We need a folding rotor blade for a crop-spraying drone, for rotors that turn clockwise seen from above. Two blades make a rotor. At 3,500 rpm the pair must lift 96 N on no more than 3.7 N m; for seconds it runs at 4,900 rpm and lifts 191 N.

The blade swings on a vertical pivot, 27 mm from the shaft, by 96 degrees either way. A bronze bush, 10 mm outside and 8 mm long, is pressed into it. Between the hub's two sliding washers, each 27 mm across, there is 8.5 mm of height. An O-ring, 14 mm bore and 2 mm cord, lies under the blade and should brake it by a squeeze of about a fifth, with the 0.5 mm of play all below. The hub's flat wall stands 16 mm from the pivot. Keep the tip within 400 mm of the shaft.

Grit, fertiliser and sun wear on it, and operators replace blades often: 2,400 a year for new aircraft.

A twisted aerofoil, replaced often, has to come finished from a mould. PA6-GF30 gives the stiffness at a price that suits a wearing part.

The tip is 335 mm from the pivot, so the rotor measures 724 mm. Seen from above, the blade is widest, 52 mm, at 120 mm from the pivot. Pitch falls from 20 degrees at 90 mm to 8.5 at the tip, as the speed of the air rises outward. Lift and torque are to be tested on a stand, with an overspeed run.

The root is a disc 28 mm across and 8 mm thick, which clears the hub's wall by 2 mm at any fold. Its thickness should run out into the aerofoil without a step, where a crack could start. A plain disc would stand about 0.4 mm proud of the aerofoil above and below, and about 1 mm near the trailing edge on top, with a sharp corner. So it is sloped off on both faces: outward from the disc's rim the slope falls 1.6 mm in 4 mm, and dips into the aerofoil before it ends. Its sides run into the blade's edges. Solid, the root would sink and cool slowly, so five rows of slots core it from below. They lie along the blade's pull and leave a 3.3 mm skin on top.

A groove 1.1 mm deep takes the O-ring. With the 0.5 mm of play this leaves 1.6 mm for a 2 mm cord, the fifth that is asked.

CAD program (build123d, mm):

```python
"""Blade CW."""

from functools import cache
from math import cos, radians, sqrt, tan
from build123d import *

SIDES = (1, -1)
DRAFT = 1.5
BLADE_ROOT_D = 28
BLADE_ROOT_T = 8
BLADE_BUSH_D = 10
BLADE_GROOVE = (13.4, 18.8, 1.1)
BLADE_SLOPE = (4, 1.6)  # from the disc's rim into the aerofoil: run, fall
BLADE_SKIN, CORING_W, CORING_PITCH, CORING_END, CORING_LAND = 3.3, 1.7, 4.6, 84, 2.6  # slots core the root from below
BLADE_ROWS = [(6, 12, -12, 0, 7.6, 6.6, 0), (22, 13, -13, 3, 7.2, 5.2, 0), (55, 16, -21, 16, 5.4, 1.8, 1.5), (90, 19, -30, 20, 4.5, 1, 3.2),
              (120, 20, -32, 19, 3.9, 0.9, 3.4), (170, 18, -29, 15, 3.4, 0.9, 3), (230, 15, -23, 12, 2.8, 0.9, 2.4), (285, 12, -17, 10, 2.2, 0.9, 1.8),
              (320, 9, -11, 9, 1.8, 0.9, 1.2), (335, 5, -9, 8.5, 1.5, 0.9, 0.7)]
AEROFOIL = [(0, 0, 0), (0.1, 0.6, 0.3), (0.33, 0.66, 0.34), (0.68, 0.45, 0.14), (1, 0, 0)]  # share of chord, of thickness above and below
CUT = Mode.SUBTRACT


def outline(corners, plane=Plane.XY, inset=0.0):
    """A face from corners (u, v) or (u, v, radius), its edges moved in by inset."""
    points = [Vector(c[0], c[1]) for c in corners]
    hand = 1 if sum(a.cross(b).Z for a, b in zip(points, points[1:] + points[:1])) > 0 else -1
    runs = []
    for k, (corner, p) in enumerate(zip(corners, points)):
        u, v = (p - points[k - 1]).normalized(), (points[(k + 1) % len(points)] - p).normalized()
        p += Vector(0, 0, hand).cross(u + v) * (inset / (1 + u.dot(v)))
        if len(corner) < 3:
            runs.append([p])
            continue
        r = max(corner[2] - inset * (1 if u.cross(v).Z * hand > 0 else -1), 0.5)
        half = radians(u.get_angle(v)) / 2
        runs.append([p - u * r * tan(half), p + (v - u).normalized() * r * (1 / cos(half) - 1), p + v * r * tan(half)])
    edges = []
    for run, following in zip(runs, runs[1:] + runs[:1]):
        edges += [Edge.make_three_point_arc(*run)] if len(run) > 1 else []
        edges.append(Edge.make_line(run[-1], following[0]))
    return plane * Face(Wire(edges))


def drafted(corners, z0, z1, inset=0.0, draft=DRAFT, mode=Mode.ADD):
    """A prism that narrows from z0 to z1."""
    lean = abs(z1 - z0) * tan(radians(draft))
    loft([outline(corners, Plane.XY.offset(z0), inset), outline(corners, Plane.XY.offset(z1), inset + lean)], ruled=True, mode=mode)


def turned(profile, axis=Axis.Z, mode=Mode.ADD):
    """A body of revolution from corners (diameter, place along the axis[, radius])."""
    plane = Plane.XZ if axis == Axis.Z else Plane.YX
    revolve(outline([(d / 2, *rest) for d, *rest in profile], plane), axis, mode=mode)


def round_bar(d, start, end, end_d=None):
    axis = Vector(end) - Vector(start)
    plane = Plane(start, z_dir=axis)
    return Solid.make_cone(d / 2, end_d / 2, axis.length, plane) if end_d else Solid.make_cylinder(d / 2, axis.length, plane)


def posts(d, places, z0, z1, mode=Mode.ADD, end_d=None):
    add([round_bar(d, (x, y, z0), (x, y, z1), end_d) for x, y in places], mode=mode)


def disc(d, z0, z1, mode=Mode.ADD):
    posts(d, [(0, 0)], z0, z1, mode)


def oblong(x, y, r=None):
    return [(u, v, r) if r else (u, v) for u, v in ((x[0], y[0]), (x[1], y[0]), (x[1], y[1]), (x[0], y[1]))]


def span(width, middle=0.0):
    return middle - width / 2, middle + width / 2


def blade_section(x, lead, trail, pitch, thick, edge, camber):
    def point(share, lift):
        y = lead + (trail - lead) * share
        return Vector(x, y, y * tan(radians(pitch)) + camber * (4 * share * (1 - share) - 0.5) + lift - 0.16 * (thick - edge))

    upper = [point(share, edge / 2 + above * (thick - edge)) for share, above, _ in AEROFOIL]
    lower = [point(share, -edge / 2 - below * (thick - edge)) for share, _, below in AEROFOIL]
    skin = lambda points: Edge.make_spline(points, parameters=[0, 0.2, 0.45, 0.74, 1])
    return Face(Wire([skin(upper), Edge.make_line(upper[-1], lower[-1]), skin(lower), Edge.make_line(lower[0], upper[0])]))


@cache
def blade_form():
    """The aerofoil and the root's disc, which slopes off into it."""
    face, rim, (run, fall) = BLADE_ROOT_T / 2, BLADE_ROOT_D - 0.3, BLADE_SLOPE
    with BuildPart() as root:
        turned([(0, -face), (rim, -face), (rim + 2 * run, fall - face), (rim + 2 * run, face - fall), (rim, face), (0, face)])
        # the slope lies only outward, and its sides run into the blade's edges
        drafted([(4, -13), (19, -11.5), (19, 11.5), (4, 13)], -BLADE_ROOT_T, BLADE_ROOT_T, draft=0, mode=Mode.INTERSECT)
        for s in SIDES:
            posts(BLADE_ROOT_D, [(0, 0)], 0, s * face, end_d=rim)
    with BuildPart() as wing:
        loft([blade_section(*row) for row in BLADE_ROWS])
        add(root.part)
    return wing.part


def blade_coring():
    """The slots run along the load, and leave a land round the bush and at the rim."""
    with BuildPart() as fins:
        for y in (k * CORING_PITCH for k in range(-2, 3)):
            boss, rim = (sqrt(max(r ** 2 - y ** 2, 0)) for r in (BLADE_BUSH_D / 2 + CORING_LAND, BLADE_ROOT_D / 2 - CORING_LAND))
            for ends in ((-rim, -boss), (boss, CORING_END)) if boss else ((-rim, CORING_END),):
                drafted(oblong(ends, span(CORING_W, y), 0.8), -BLADE_ROOT_T, BLADE_ROOT_T / 2 + 2, draft=1)
        add(Pos(0, 0, -BLADE_SKIN) * blade_form(), mode=Mode.INTERSECT)
    return fins.part


def make_blade_ccw():
    (inner, outer, depth), sole = BLADE_GROOVE, -BLADE_ROOT_T / 2
    with BuildPart() as wing:
        add(blade_form())
        add(blade_coring(), mode=CUT)
        turned([(inner, sole), (inner + 0.2, sole + depth), (outer - 0.2, sole + depth), (outer, sole)], mode=CUT)
        disc(BLADE_BUSH_D - 0.05, *span(BLADE_ROOT_T), CUT)
    return wing.part


with BuildPart() as wing:
    add(make_blade_ccw().mirror(Plane.XZ))

result = wing.part
```
